In a winch's rope guide, a rocker keeps the rope taut by a dead weight. Two steel cheeks, 26 mm apart inside, swing by 4 degrees on a pivot and hold a sheave of 124 mm, whose axis lies 130 mm behind the pivot. The cheeks end 348 mm behind the pivot and are 56 mm high near that end. The weight is a 15 kg steel cylinder of 150 mm diameter, 110 long, whose front face must hang 790 mm behind the pivot. Connect the two for a machine that jolts over stumps; allow for 5 g. The yearly need is 100.

The gap between the cheeks sets the width: a solid bar of 26 mm fills it and also holds the cheeks apart for welding. Flats are rolled 25 or 30 mm thick, not 26, so it is sawn from S235 flat, 40 x 30 mm and 560 long, and milled to 26 mm across its two 40 mm high sides.

It starts 230 mm behind the pivot, which leaves 38 mm to the sheave's rim, and laps the cheeks by 118 mm. Being 40 mm high where they are 56, it leaves 8 mm above and below for fillet welds. The square rear end is welded to the weight's face.

The weight's centre hangs 497 mm beyond the cheeks' end. With the bar's own mass that makes about 82 N m, or 12 MPa on a section modulus of 6,930 mm³. At 5 g it is 60 MPa, which leaves room for the welds to last.

The model, in FreeCAD:

```python
"""Rocker lever.

The bar runs to the rear along z from its front end at z = 0, with y up. LEVER_Y gives its two ends, forward positive, from a point 200 mm behind the pivot.
"""

import FreeCAD as App
import Part
from FreeCAD import Vector

SHEAVE_GAP = 26
LEVER_Y = (-30, -590)

result = Part.makeBox(SHEAVE_GAP, 40, LEVER_Y[0] - LEVER_Y[1], Vector(-SHEAVE_GAP / 2, -20, 0))
Part.show(result)
```
